Under the oven's tunnel, the slack half of a wire mesh belt runs back just above a painted steel floor. It hangs between two rollers 1180 mm apart, weighs about 4.2 N over that length and is pulled with 27 N cold. At full heat the belt has grown, the sprung roller at one end has sunk 6 mm and the pull is 21 N. Drawn straight, the belt would pass 18 mm above the floor midway when cold, and 15 when hot. Four supports must keep it off the paint: 1600 a year.

They stand 200 mm either side of midway and 86 mm either side of the belt's centreline. At the lower pair the straight belt would be 16.5 mm above the floor when cold, and 14.5 when hot.

The mesh has 1.4 mm cross wires every 12.7 mm and moves one way, at up to 1650 mm/min, eight hours a day. It comes back warm from a tunnel that reaches 300 °C, with traces of flux on it. Oil isn't allowed near the boards.

For each support the floor, 1.2 thick, has two 4 mm holes, 160 apart along the belt. Tapping screws of 3.5 x 9.5 come up through them.

Left alone, the belt would sag 4.2 x 1180 / (8 x 27) = 23 mm. It has only 18, so it would scrape the floor. Hot, it would sag 4.2 x 1180 / (8 x 21) = 29.5 mm, and has only 15.

Each support is a PTFE bar, 240 long and 12 square. PTFE slides dry against steel wire, stands about 260 °C and ignores flux. A painted or steel runner would need oil or wear quickly. The load is only about 1 N a strip, so the softness of PTFE does no harm.

A height of 12 stays below the straight belt and lifts the sagging one clear of the floor.

Both ends are ramped from 6 to 12 mm over 20, so that the cross wires ride up instead of catching. With two ramps the strip can't be fitted the wrong way round.

The screws enter 8.3 mm from below and end 3.7 under the sliding face. Their 2.6 mm pilot holes are drilled right through. The bar is sawn to length, then the ramps are milled.

The model, in OpenSCAD:

```openscad
// Wear strip.

$fn = 96;

PILOT = 2.6;  // for tapping screws 3.5
WEAR_L = 240;
WEAR_W = 12;
WEAR_RAMP = 20;
WEAR_SCREW_XS = [-80, 80];

eps = 0.01;

module prism(points, width) {
    rotate([90, 0, 0])
        linear_extrude(width, center = true)
            polygon(points);
}

module bore(d, z0, z1, points = [[0, 0]]) {
    for (p = points)
        translate([p[0], p[1], z0 - eps])
            cylinder(d = d, h = z1 - z0 + 2 * eps);
}

half = [[WEAR_L / 2, 0], [WEAR_L / 2, WEAR_W / 2], [WEAR_L / 2 - WEAR_RAMP, WEAR_W]];  // a ramp at each end

difference() {
    prism(concat(half, [for (i = [len(half) - 1 : -1 : 0]) [-half[i][0], half[i][1]]]), WEAR_W);
    bore(PILOT, 0, WEAR_W, [for (x = WEAR_SCREW_XS) [x, 0]]);
}
```
